What the drive-end bell of a servo motor must do and meet (datum: mounting face, plus toward the motor):
- Bolt to an IEC FF115 face: four M8 on a 115 mm circle, on the diagonals, put in from behind; pilot 95 j6, 3 high.
- Hold a 6204 bearing (47 × 14) from 15 to 29, located both ways, under 600 N radial. A plate 75 across, 41 bore, 3 thick, with four M4 screws at radius 33, clamps it from behind.
- Take a 35 × 7 shaft seal from the front. A circlip 27 mm across, at 13.8 to 15, must pass through its seat.
- Join the housing at 54.5: bore 99 H7, four M6 × 55 screws at (53.2, 26) and every 90°, 11.5 in the housing.
- Clear the end turns: radius 43.6, from 43.7 on.
- Give a plugged 1/16 NPT opening above and below.
- IP65; 140 mm square at most; 1,500 a year.

Bolt pockets, bays and fins would take long milling, and 1,500 a year pays for a gravity die, so the bell is cast in A356. Only fits, faces and holes are machined.

The flange is 124 mm square and 11.2 thick. Behind each hole a pocket of 9.3 mm radius takes an M8 head. The M6 heads seat 11 mm below the mounting face, clear of the machine.

The bearing hub hangs on four 11 mm webs along the diagonals, and the clamp screws are tapped into them. The hub face is at 28.85, so the bearing stands 0.15 mm proud and the plate squeezes it. A 37.7 mm radius centres the plate. Behind the seal the bore stays 30 mm, wide enough for the circlip.

The inner room widens from 44.3 to 46.4 mm radius round the end turns. The spigot has a 1.15 mm gland for 1.5 mm cord. The plug threads end inside the wall, so a taper plug wedges there.

The part in CadQuery (millimetres):

```python
"""Front bell."""

import math
import cadquery as cq

FRONT_JOINT = 54.5
LEAD_IN = 0.5
FLANGE_HALF = 62
FLANGE_T = 11.2
FLANGE_CORNER = 22.22
BOLT_CIRCLE = 115
BOLT_HOLE = 10
PILOT_D = 95
PILOT_H = 3
RECESS_D = 82.5
RECESS_FLOOR = -1
HALF = 60.5  # axis to a finned face
RIB_OUT = 32.5  # middle of a face to the outer flank of a rib
HOLLOW_R = 27
GROOVES = 7
FIN_PITCH = 5.9
TUBE_R = 55
GROOVE_X = [(k - (GROOVES - 1) / 2) * FIN_PITCH for k in range(GROOVES)]
FRONT_RIB_OUT = 33.8  # at the back of the flange
FRONT_GROOVE = [(10.5, 61.6, 0.6), (13, 59.6, 1.8), (18, 57.8, 2.1), (57.5, 55.5, 3.05)]  # station, height of the floor, width
FIN_END = 52
POCKET_R = 9.3  # room for the head of an M8 mounting bolt
POCKET_RAMP = (43, 51.5)
CAST_R = 2
RIB_EDGE_R = 1.2
FRONT_ROOM = (44.3, 46.4)  # radius at the hub and at the mouth
FRONT_FLARE = [(44.5, 42), (46, 46)]  # past the bolt pockets the room widens round the end turns
FRONT_HUB_R = 29
FRONT_WALL = 8
FRONT_WEB_W = 11  # four webs carry the hub
HUB_FACE_R = 37.7  # centres the clamp plate
SEAL_D = 35
SEAL_SEAT = 9.5
SEAL_BACK_D = 30
FRONT_RELIEF = (41, 2.5)  # diameter and depth in front of the bearing
STOCK = 1.5  # on the machined faces of the castings
FRONT_BORE = 99
SPIGOT_L = 7
SPIGOT_PLAY = 0.04
SPIGOT_LEAD = (0.5, 1.2)  # radial and axial
GLAND_DEPTH = 1.15
GLAND_W = 2.15
GLAND_FROM = 2
RIB_SCREW = (53.2, 26)
FRONT_SINK = (11, 11)  # counterbore diameter and depth
FRONT_SCREWS = [RIB_SCREW, (-RIB_SCREW[1], RIB_SCREW[0]), (-RIB_SCREW[0], -RIB_SCREW[1]), (RIB_SCREW[1], -RIB_SCREW[0])]
PITCH = {3: 0.5, 4: 0.7, 5: 0.8, 6: 1.0}
CLEAR = {3: 3.4, 4: 4.5, 5: 5.5, 6: 6.6}
TAP_DEPTH = {3: 7.5, 4: 10.5, 5: 12.5, 6: 13.5}
DRILL_PAST = 3  # pitches of drilled hole under a blind thread
PLUG_D = 7.6  # midway down the tapped hole, which is 7.9 at its mouth; the taper is drawn parallel
PLUG_PITCH = 0.941
PLUG_DRILL = 6.35
PLUG_L = 7.9
FRONT_PLUGS = [(23, 1, 60), (23, -1, 60)]  # station, top (1) or underside (-1), axis to the plug's face
PLUG_DEPTH = 40  # the holes end this far from the axis
FRONT_BEARING = (20, 47, 14, 28.6)
FRONT_BEARING_AT = 15
FRONT_SHOULDER = FRONT_BEARING_AT + FRONT_BEARING[2]
HUB_FACE = FRONT_SHOULDER - 0.15  # the outer ring stands proud, and the clamp plate springs down on it with about 1 kN
CLAMP_SCREW_R = 33


def between(a, b, z, z0, z1):
    """A size that tapers from a at z0 to b at z1."""
    return a + (b - a) * (z - z0) / (z1 - z0)


def around(tool, start=0):
    """Four copies of a tool about the axis, a quarter turn apart."""
    return cq.Compound.makeCompound(
        [solid.rotate(cq.Vector(0, 0, 0), cq.Vector(0, 0, 1), start + 90 * k) for k in range(4) for solid in tool.solids().vals()]
    )


def turned(points, rounds=()):
    """A solid of revolution from (radius, z) corners; rounds: (corner's number, radius)."""
    section = cq.Sketch().polygon([*points, points[0]])
    for k, radius in rounds:
        section = section.reset().vertices(cq.selectors.NearestToPointSelector((*points[k], 0))).fillet(radius)
    return cq.Workplane("XZ").placeSketch(section.reset()).revolve(360, (0, 0, 0), (0, 1, 0))


def tapped(size, depth=None):
    """A blind tapped hole from z = 0 downward, with the drill's run-on and point."""
    depth = depth or TAP_DEPTH[size]
    core, drilled = (size - PITCH[size]) / 2, depth + DRILL_PAST * PITCH[size]
    return turned([(0, 0), (size / 2, 0), (size / 2, -depth), (core, -depth), (core, -drilled), (0, -drilled - 0.6 * core)])


def spigot_line(bore, z, way):
    """The outside of a spigot from its shoulder at z to its end: O-ring groove and lead-in."""
    r = (bore - SPIGOT_PLAY) / 2
    floor = bore / 2 - GLAND_DEPTH
    line = [(r, 0), (r, GLAND_FROM), (floor, GLAND_FROM), (floor, GLAND_FROM + GLAND_W), (r, GLAND_FROM + GLAND_W), (r, SPIGOT_L - SPIGOT_LEAD[1]), (r - SPIGOT_LEAD[0], SPIGOT_L)]
    return [(a, z + way * b) for a, b in line]


def front_groove(x):
    """One round-bottomed groove of the front bell's +Y face, which runs out toward the flange."""
    sections = []
    for z, floor, width in FRONT_GROOVE:
        r, top = width / 2, FLANGE_HALF + 1
        flare = 0.05 * (top - floor - r)
        sections.append(
            cq.Workplane("XY", origin=(0, 0, z))
            .moveTo(x - r, floor + r)
            .threePointArc((x, floor), (x + r, floor + r))
            .lineTo(x + r + flare, top)
            .lineTo(x - r - flare, top)
            .close()
            .val()
        )
    return cq.Solid.makeLoft(sections, True)


def fin_relief():
    """The gap between the rounded ends of the front bell's fins and the housing."""
    end = FRONT_JOINT + 2 * STOCK
    return (
        cq.Workplane("YZ")
        .moveTo(HALF + 1.5, FIN_END - 5.5)
        .lineTo(HALF + 1.5, end)
        .lineTo(HALF - 12, end)
        .lineTo(HALF - 12, FIN_END)
        .lineTo(HALF - 3, FIN_END)
        .radiusArc((HALF + 0.4, FIN_END - 3.6), 3.7)
        .close()
        .extrude(GROOVE_X[-1], both=True)
        .cut(turned([(0, FIN_END - 8), (TUBE_R + 0.8, FIN_END - 8), (TUBE_R + 0.2, end), (0, end)]))
    )


def bolt_pocket(reach=20):
    """The scoop behind a mounting hole, for a hole on +X."""
    r = BOLT_CIRCLE / 2
    x, y = r + POCKET_R * math.cos(math.radians(95)), POCKET_R * math.sin(math.radians(95))
    out = reach * math.tan(math.radians(5))
    ramp = (
        cq.Workplane("XZ")
        .polyline([(r - POCKET_R - 1, 0), (r + reach, 0), (r + reach, POCKET_RAMP[1] + 1), (r + 1, POCKET_RAMP[1]), (r - POCKET_R - 1, POCKET_RAMP[0])])
        .close()
        .extrude(2 * POCKET_R, both=True)
    )
    return (
        cq.Workplane("XY", origin=(0, 0, FLANGE_T))
        .moveTo(x, y)
        .threePointArc((r - POCKET_R, 0), (x, -y))
        .lineTo(x + reach, -y - out)
        .lineTo(x + reach, y + out)
        .close()
        .extrude(FRONT_JOINT - FLANGE_T)
        .faces("<Z")
        .edges("not >X")
        .fillet(CAST_R)
        .intersect(ramp)
    )


def front_corner():
    """The hollow corner behind the flange, between the +X and +Y faces."""
    size, sections = 2.2 * HOLLOW_R, []
    for z in (FLANGE_T, FRONT_JOINT + 2 * STOCK):
        middle = between(FRONT_RIB_OUT, RIB_OUT, z, FLANGE_T, FRONT_JOINT) + size / 2
        radius = between(HOLLOW_R - 2, HOLLOW_R, z, FLANGE_T, FRONT_JOINT)
        sections.append(cq.Sketch().rect(size, size).vertices().fillet(radius).moved(cq.Location((middle, middle, z))))
    return cq.Workplane("XY").placeSketch(*sections).loft(ruled=True).faces("<Z").edges().fillet(CAST_R)


def front_skin(stock=0, pockets=True):
    """The front bell's outside as the die forms it, with stock on both ends."""
    sections = []
    for z in (-stock, FRONT_JOINT + stock):
        half = between(FLANGE_HALF, HALF, z, 0, FRONT_JOINT)
        sections.append(cq.Sketch().rect(2 * half, 2 * half).vertices().fillet(FLANGE_CORNER).moved(cq.Location((0, 0, z))))
    skin = (
        cq.Workplane("XY")
        .placeSketch(*sections)
        .loft(ruled=True)
        .cut(around(front_corner()))
        .edges()
        .filter(lambda e: e.Center().z > FLANGE_T and max(abs(e.Center().x), abs(e.Center().y)) > HALF + 0.3)
        .fillet(RIB_EDGE_R)
        .cut(around(cq.Workplane("XY").newObject([front_groove(x) for x in GROOVE_X])))
        .cut(around(fin_relief()))
    )
    if pockets:
        skin = skin.cut(around(bolt_pocket(), 45))
    return skin


def front_room():
    """The cored inside of the front bell: the room for the end turns and four bays between the hub's webs."""
    floor, mouth = HUB_FACE + STOCK, FRONT_JOINT + SPIGOT_L + 2 * STOCK
    bays = (
        cq.Sketch()
        .circle(FRONT_ROOM[0] - 0.5)
        .circle(FRONT_HUB_R, mode="s")
        .rect(2 * HALF, FRONT_WEB_W, mode="s")
        .rect(FRONT_WEB_W, 2 * HALF, mode="s")
        .vertices()
        .fillet(4)
    )
    return (
        cq.Workplane("XY")
        .placeSketch(bays.moved(cq.Location((0, 0, floor + CAST_R + 1), (0, 0, 1), 45)))
        .extrude(FRONT_WALL - floor - CAST_R - 1, taper=2)
        .faces("<Z")
        .edges()
        .fillet(CAST_R)
        .union(turned([(0, floor), (FRONT_ROOM[0], floor), *FRONT_FLARE, (FRONT_ROOM[1], mouth), (0, mouth)], [(k, CAST_R) for k in (1, 2, 3)]))
    )


def front_bore_line():
    """The front bell's bore from the hub's face to the seal's shoulder."""
    r, relief = FRONT_BEARING[1] / 2, FRONT_BEARING_AT - FRONT_RELIEF[1]
    return [(r + LEAD_IN, HUB_FACE), (r, HUB_FACE - LEAD_IN), (r, FRONT_BEARING_AT), (FRONT_RELIEF[0] / 2, FRONT_BEARING_AT), (FRONT_RELIEF[0] / 2, relief),
            (SEAL_BACK_D / 2, relief), (SEAL_BACK_D / 2, SEAL_SEAT)]


def radial(z, side):
    """A place on the axis whose Z points to the top (1) or the underside (-1)."""
    return cq.Location((0, 0, z), (1, 0, 0), -90 * side)


def plug_thread_end(face):
    return face - PLUG_L - DRILL_PAST * PLUG_PITCH


def plug_hole(z, side, face):
    """An inspection hole: the thread ends in the wall, and only the tap drill goes through."""
    thread, drill, end, out = PLUG_D / 2, PLUG_DRILL / 2, plug_thread_end(face), FLANGE_HALF + 2
    hole = turned([(0, PLUG_DEPTH), (drill, PLUG_DEPTH), (drill, end), (thread, end), (thread, out), (0, out)])
    return cq.Workplane(obj=hole.val().moved(radial(z, side)))


pilot, recess, seal = PILOT_D / 2, RECESS_D / 2, SEAL_D / 2
bell = (
    front_skin()
    .union(turned([(0, 0), (pilot, 0), (pilot, LEAD_IN - PILOT_H), (pilot - LEAD_IN, -PILOT_H), (recess, -PILOT_H), (recess - 0.5, RECESS_FLOOR), (0, RECESS_FLOOR)], [(5, CAST_R)]))
    .union(turned([(0, FRONT_JOINT), *spigot_line(FRONT_BORE, FRONT_JOINT, 1), (0, FRONT_JOINT + SPIGOT_L)]))
    .cut(front_room())
    .cut(turned([(0, HUB_FACE + 2 * STOCK), (HUB_FACE_R, HUB_FACE + 2 * STOCK), (HUB_FACE_R, HUB_FACE), *front_bore_line(), (seal, SEAL_SEAT),
                 (seal, RECESS_FLOOR + 1), (seal + 0.4, RECESS_FLOOR), (0, RECESS_FLOOR)]))
    .cut(cq.Workplane("XY").polarArray(BOLT_CIRCLE / 2, 45, 360, 4).circle(BOLT_HOLE / 2).extrude(FLANGE_T + 1))
    .cut(cq.Workplane("XY").pushPoints(FRONT_SCREWS).circle(CLEAR[6] / 2).extrude(FRONT_JOINT + 1))
    .cut(cq.Workplane("XY").pushPoints(FRONT_SCREWS).circle(FRONT_SINK[0] / 2).extrude(FRONT_SINK[1]))
    .cut(around(tapped(4).translate((CLAMP_SCREW_R, 0, HUB_FACE)), 45))
)
for plug in FRONT_PLUGS:
    bell = bell.cut(plug_hole(*plug))

result = bell
```
